- The lower part of a drone's battery pack.
- Datum: centre of its underside.
- Contents: 14 pouch cells, potted, 280 x 112 mm and 212 mm high, 13.4 kg. A control unit above them reaches into the lid.
- Lid: laps the outside of the rim at z = 240 by 10 mm, and has M4 screws through its long sides at x = ±114, z = 235.
- Bay in the aircraft: a 336 x 136 mm well down to a ledge at z = 85, then an opening of 324 x 124 mm with a 5.5 mm keyway in the middle of each long side. The pack hangs on the ledge. In the side holders it stands on its floor instead, on three ribs across it at x = 0 and ±120.
- A catch 30 mm wide holds it down at one end, with its underside at z = 221. The case may be fitted to its lid either way round, so either end may face the catch.
- Hard landing: about 430 N on the ledge.
- Must resist fire; needs air at the cells' ends.
- 20,000 a year.

Cells call for a flame-retardant plastic that also takes knocks, so I mould the case in PC-ABS V0 with 3 mm walls. It is 334 x 134 mm at the rim, with 0.6° draft.

At z = 85 it steps in by 4 mm all round. In the bay the pack hangs on that step, so the floor carries only the cells. In a side holder the three ribs back the floor. A rib 4 mm wide on each long side runs in the keyway. At both ends a ledge stands out for the catch; each needs a slide in the mould.

Inside, low ribs locate the cells at ends and flanks. The lid's screws need more than a 3 mm wall, so a tapered rib backs each of the four M4 inserts. Six slots in the floor, at the ends of the cells, let air in and water out.

CAD program (FreeCAD, mm):

```python
"""Pack case."""

import math

import FreeCAD as App
import Part
from FreeCAD import Vector

FRAME_TOP = 750
DECK_T = 4.76
PACK_Z = 540
PACK_H = 262
PACK_SIZE = (334, 134)
PACK_R = 24
PACK_STEP = 85
PACK_LID_H = 22
PACK_WALL = 3
LID_LAP = 10
LID_SCREW_X = 114
INSERT_D = 5
INSERT_L = 5
PACK_VENT, PACK_VENTS = (8, 16, 3), [(x, y) for x in (-149, 149) for y in (-22, 0, 22)]  # in floor and lid
CELLS, CELL_SIZE, CELL_PITCH = 14, (280, 7.6, 212), 8
DRAFT = 1
SIDES = (1, -1)
Y = Vector(0, 1, 0)
Z = Vector(0, 0, 1)


def tan(angle):
    return math.tan(math.radians(angle))


ACROSS_X = App.Rotation(Vector(1, 1, 1), 120)  # x to y, y to z, z to x


def wedge(w, h, z0, z1, dx, dy):
    """A block of w by h at z0, with each side moved in by dx and dy at z1."""
    (low, a), (high, b) = sorted([(z0, 0), (z1, 1)])
    xa, ya = w / 2 - a * dx, h / 2 - a * dy
    xb, yb = w / 2 - b * dx, h / 2 - b * dy
    block = Part.makeWedge(-xa, low, -ya, -yb, -xb, xa, high, ya, yb, xb)
    return block.rotated(Vector(0, 0, 0), Vector(1, 0, 0), 90)


def pad(w, h, r, z0, z1, draft):
    """A rectangle with corner radius r from z0 to z1, narrowing by the draft as it goes."""
    inset = abs(z1 - z0) * tan(draft)
    if not r:
        return wedge(w, h, z0, z1, inset, inset)
    parts = [wedge(w - 2 * r, h, z0, z1, 0, inset)]
    parts.append(wedge(w, h - 2 * r, z0, z1, inset, 0))
    (low, r_low), (high, r_high) = sorted([(z0, r), (z1, r - inset)])
    for u, v, angle in ((1, 1, 0), (-1, 1, 90), (-1, -1, 180), (1, -1, 270)):
        corner = Part.makeCone(r_low, r_high, high - low, Vector(0, 0, low), Z, 90)
        corner = corner.rotated(Vector(0, 0, 0), Z, angle)
        parts.append(corner.translated(Vector(u * (w / 2 - r), v * (h / 2 - r), 0)))
    return parts[0].multiFuse(parts[1:]).removeSplitter()


def rectangle(w, h, centre):
    x, y, z = centre
    corners = [(-1, -1), (1, -1), (1, 1), (-1, 1), (-1, -1)]
    return Part.makePolygon([Vector(x + u * w / 2, y + v * h / 2, z) for u, v in corners])


DECK_TOP = FRAME_TOP + DECK_T
CASE_H = PACK_H - PACK_LID_H
PACK_DRAFT, PACK_LEDGE = 0.6, 4
PACK_SEAT = DECK_TOP - PACK_Z  # the level of socket and catch, above the pack's floor


def pack_plan(inset):
    return PACK_SIZE[0] - 2 * inset, PACK_SIZE[1] - 2 * inset, PACK_R - inset


PACK_WAIST = (CASE_H - PACK_STEP) * tan(PACK_DRAFT) + PACK_LEDGE


def lid_screw_holes(reach, z):
    """The start and the direction of each hole."""
    return [(Vector(u * LID_SCREW_X, s * reach, z), Y * -s) for s in SIDES for u in SIDES]


CASE_HOLES = lid_screw_holes(PACK_SIZE[1] / 2, CASE_H - LID_LAP / 2)


def pack_case_moulding():
    case = pad(*pack_plan(0), CASE_H, PACK_STEP, PACK_DRAFT)
    case = case.fuse(pad(*pack_plan(PACK_WAIST), PACK_STEP, 0, PACK_DRAFT)).removeSplitter()
    case = case.makeFillet(4, [e for e in case.Edges if e.CenterOfMass.z < 0.01])
    case = case.fuse(pad(4, PACK_SIZE[1] - 2 * PACK_WAIST + 3, 0, PACK_STEP, 4, PACK_DRAFT))  # guide rib
    case = case.removeSplitter()
    case = case.cut(pad(*pack_plan(PACK_WALL), CASE_H, PACK_STEP + PACK_WALL, PACK_DRAFT))
    case = case.cut(pad(*pack_plan(PACK_WAIST + PACK_WALL), PACK_STEP + PACK_WALL, PACK_WALL, PACK_DRAFT))

    w, t = CELL_SIZE[0] / 2 + 0.3, (CELLS * CELL_PITCH) / 2 + 0.1  # ribs that locate the cells
    ribs = []
    for s in SIDES:
        rib = pad(2.2, 2 * t - 20, 0, PACK_WALL, 14, DRAFT)
        ribs.append(rib.translated(Vector(s * (w + 1.1), 0, 0)))
        for x in (-LID_SCREW_X, LID_SCREW_X):
            rib = pad(2.2, 3, 0, PACK_WALL, 14, DRAFT)
            ribs.append(rib.translated(Vector(x, s * (t + 1.5), 0)))
    case = case.multiFuse(ribs).removeSplitter()

    for x, y in PACK_VENTS:
        case = case.cut(pad(*PACK_VENT, 0, PACK_WALL, 2).translated(Vector(x, y, 0)))

    extras = []
    for at, along in CASE_HOLES:  # ribs behind the lid's inserts
        sections = []
        for z in (PACK_STEP + 1, CASE_H):
            lean = (CASE_H - z) * tan(PACK_DRAFT)
            centre = at + along * (lean + INSERT_L - 1.5)
            sections.append(rectangle(9 + 2 * lean, 3.2, (centre.x, centre.y, z)))
        extras.append(Part.makeLoft(sections, True, True))
    for s in SIDES:  # ledges for the catch
        ledge = pad(40, 4, 0, s * (PACK_SIZE[0] / 2 - 1), s * (PACK_SIZE[0] / 2 + 7), 1)
        place = App.Placement(Vector(0, 0, PACK_SEAT + 3.6), ACROSS_X)
        extras.append(ledge.transformed(place.toMatrix()))
    return case.multiFuse(extras).removeSplitter()


case = pack_case_moulding()
for at, along in CASE_HOLES:
    case = case.cut(Part.makeCylinder(INSERT_D / 2, INSERT_L + 2, at - along, along))

result = case.removeSplitter()
Part.show(result)
```
